Hinged shields on both sides of an upright gas grill keep the heat on the meat. Design the left one.

Datum: its vertical pivot axis. Forward is toward the meat, inward toward the spit.
- Two hinge lugs carry it, with outer faces 604 mm apart. Their outer flanks lie 7 mm outside the pivot and run 42 mm forward.
- It swings 25 degrees each way by hand.
- A cabinet wall stands 58 mm outside the pivot.
- With the grill fully forward, the spit is 157 mm inward and 146 mm forward. A turning plate of 310 mm diameter is centred on it, its top 19.5 mm above the lower lug's outer face.
- The shield should reach about 145 mm forward and touch neither wall nor plate in any position.
- Radiant heat, fat, nightly wiping.
- 150 a year.

Two collisions shape this sheet. Swung outward by 25 degrees, a straight shield of this reach would extend about 69 mm from the pivot and hit the wall at 58 mm. So it bends inward by 18 degrees, 80 mm from the pivot, and runs on for 70 mm. Its tip then stays within 50 mm.

Swung inward, its lower part would cut into the turning plate. The lowest 64 mm therefore end 62 mm from the pivot. The remaining corner passes the plate's rim with 7 mm to spare, and the part above the notch clears the plate by 44 mm.

The shield bears no load but its own weight, so 1 mm stainless 304 is enough, laser-cut and bent once. It is 604 mm high, flush with the lugs, which are welded to its inner face. The front corners are rounded to 12 mm, because staff take hold there.

CAD program (CadQuery, mm):

```python
"""Left wing."""

from math import cos, radians, sin, tan
import cadquery as cq

GRILL_T = 1
WING_HALF = 302
WING_INNER = 80
WING_OUTER = 70
WING_KINK = 18
WING_CUT = 64
LUG_W = 14
WING_HEEL = 62  # from the pivot to the notch that passes over the meat plate, with the grill forward and the wing turned in

x, kink = -LUG_W / 2, radians(WING_KINK)
tip = (x + WING_OUTER * sin(kink), -WING_INNER - WING_OUTER * cos(kink))
bend = (x - GRILL_T, -WING_INNER - GRILL_T * tan(kink / 2))

notch = (
    cq.Workplane("XY")
    .box(2 * WING_INNER, 2 * WING_INNER - WING_HEEL, WING_CUT, centered=(True, False, False))
    .translate((0, -2 * WING_INNER, -WING_HALF))
)

wing = (
    cq.Workplane("XY")
    .polyline([
        (x, -1),
        (x, -WING_INNER),
        tip,
        (tip[0] - GRILL_T * cos(kink), tip[1] - GRILL_T * sin(kink)),
        bend,
        (x - GRILL_T, -1),
    ])
    .close()
    .extrude(WING_HALF, both=True)
    .edges(cq.selectors.NearestToPointSelector((x, -WING_INNER, 0)))
    .fillet(GRILL_T)
    .edges(cq.selectors.NearestToPointSelector((*bend, 0)))
    .fillet(2 * GRILL_T)
    .cut(notch)
    .faces("<Y")
    .edges("not |Z")
    .fillet(12)
)

result = wing
```
